At the front of a small tracked robot, the rubber track turns back round a free-running wheel. Distances are from the track's middle plane, outward positive, in mm.

- It turns on a fixed 3 mm steel axle, independently of the wheel on the other side.
- The side frame's face is at −13.5. A push-on retaining cap, 6.2 across, occupies +2.0 to +7.4.
- The track is 18 wide and flat in the middle, apart from drive windows 3.4 wide. Guide lugs 1.0 high begin 3.1 either side of the middle and run to its edges.
- The loop length calls for a running radius of 5.6 under the track.
- Nothing may stand out past the track's edge at +9.
- Track pull on the wheel: about 10 N running, 47 N for a few seconds in a jam. Track speed: up to 125 mm/s.
- Indoor dust, no lubrication by the user.
- 6,000 a year.

Small, round and needed by the thousand, the wheel is moulded in ABS and runs straight on the steel axle.

A raised band of 5.6 mm radius carries the track. It is 5.5 mm wide, so it sits between the guide lugs with 0.35 mm to spare on each side and steers the track. Beside it the drum drops to 4.5 mm radius to make room for the lugs.

The close part of the bore is 3.25 mm across and 2.8 mm long, from −1.0 to +1.8, almost centred under the track, so the pull hardly tilts the wheel. A jam presses it with 47 / (3 × 2.8) = 5.6 MPa. From there the bore widens gently toward the frame, which lets the core pin draw.

A slim hub reaches in to −13.2, leaving 0.3 mm to the frame, and keeps the wheel in line with the track. On the outside the drum continues to +7.4 round a 6.6 mm recess. The cap sits inside it, flush with the wheel's face.

CAD program (FreeCAD, mm):

```python
"""Idler."""

from math import radians, tan
import FreeCAD as App
import Part
from FreeCAD import Vector

TRACK_Y = 44.5
DRAFT, PIN_DRAFT = 0.7, 0.6
SLOPE, PIN_SLOPE = tan(radians(DRAFT)), tan(radians(PIN_DRAFT))
FRAME_Y = 31
END_PLAY = 0.3
HUB_IN = FRAME_Y + END_PLAY - TRACK_Y
HUB_D, HUB_OUT, WHEEL_BORE, BORE_LAND, LEAD_IN = 6.2, 1.8, 3.25, 2.8, 0.3
DRUM_HALF = 5.5
BAND_HALF = 2.75
IDLER_R, IDLER_DRUM_R, IDLER_RECESS_D, IDLER_FACE = 5.6, 4.5, 6.6, 7.4


def outline(points):
    """A face through corners."""
    corners = [Vector(r, 0, z) for r, z in points]
    return Part.Face(Part.makePolygon(corners + corners[:1]))


def turned(points):
    """A profile of (radius, z) revolved about z."""
    return outline(points).revolve(Vector(0, 0, 0), Vector(0, 0, 1), 360)


def hub_side(web):
    """The long inner hub, from the web to the frame."""
    return [(HUB_D / 2, web), (HUB_D / 2 - SLOPE * (web - HUB_IN), HUB_IN)]


def drum(r, band_r, band_half):
    """The outside of a drafted drum, from its raised band to its inner end."""
    crown = [(band_r - SLOPE * band_half, band_half), (band_r, 0), (band_r - SLOPE * band_half, -band_half)]
    return [(r, band_half), *crown, (r, -band_half), (r - SLOPE * DRUM_HALF, -DRUM_HALF)]


def wheel_bore():
    """A plain land under the track, opening from there toward the frame."""
    land = HUB_OUT - BORE_LAND
    mouth = WHEEL_BORE / 2 + PIN_SLOPE * (land - LEAD_IN - HUB_IN)
    return [(mouth + LEAD_IN, HUB_IN), (mouth, HUB_IN + LEAD_IN), (WHEEL_BORE / 2, land), (WHEEL_BORE / 2, HUB_OUT)]


wheel = turned([(IDLER_RECESS_D / 2, HUB_OUT), (IDLER_RECESS_D / 2 + SLOPE * DRUM_HALF, IDLER_FACE),
                (IDLER_DRUM_R - SLOPE * DRUM_HALF, IDLER_FACE),
                *drum(IDLER_DRUM_R, IDLER_R, BAND_HALF), *hub_side(-DRUM_HALF), *wheel_bore()])

result = wheel
Part.show(result)
```
